- Feeds hydrazine from a thruster's valve to its hot chamber, and meters the flow.
- Flow: 13 g/s at a full tank's 24 bar; the thruster's rated 22 N needs only 10 g/s, at a lower pressure. The part should take about a third of the 24 bar, so that the chamber cannot disturb the feed.
- Datum: the flange's valve-side face, with depth toward the chamber. The flange's wall runs from 11.5 to 15 mm, the chamber's floor from 28 to 32 mm. Both can be bored to suit, and both joints must be tight.
- The chamber reaches 800 °C for seconds; a rubber seal sits by the valve, so little heat may come back.
- Four a year.

The bore does the metering. At 0.8 mm its area is 0.50 mm², so 13 ml/s runs at 26 m/s. One velocity head is then 3.4 bar; entry, exit and wall friction add up to about 2.2 heads, or 7.5 bar, close to a third of the feed.

Drawn 316 tube of 2 mm outside comes with a smooth bore and only needs cutting to length. It can be brazed at both ends. The length is 19.5 mm: 2.5 in the flange's wall, 13 free, and 4 through the chamber's floor, flush with its inside.

The thin section also holds back heat. With 2.6 mm² of steel over 13 mm and 700 K, about 3 W flows toward the valve.

The model, in FreeCAD:

```python
"""Divert capillary."""

import FreeCAD as App
import Part
from FreeCAD import Vector

DIVERT = dict(solid=15, barrier=30, feed=2, bore=0.8)  # 22 N

e = DIVERT

bottom = Vector(0, 0, e["solid"] - 2.5)
length = e["barrier"] + 2 - bottom.z

capillary = Part.makeCylinder(e["feed"] / 2, length, bottom).cut(
    Part.makeCylinder(e["bore"] / 2, length, bottom)
)

result = capillary
Part.show(result)
```
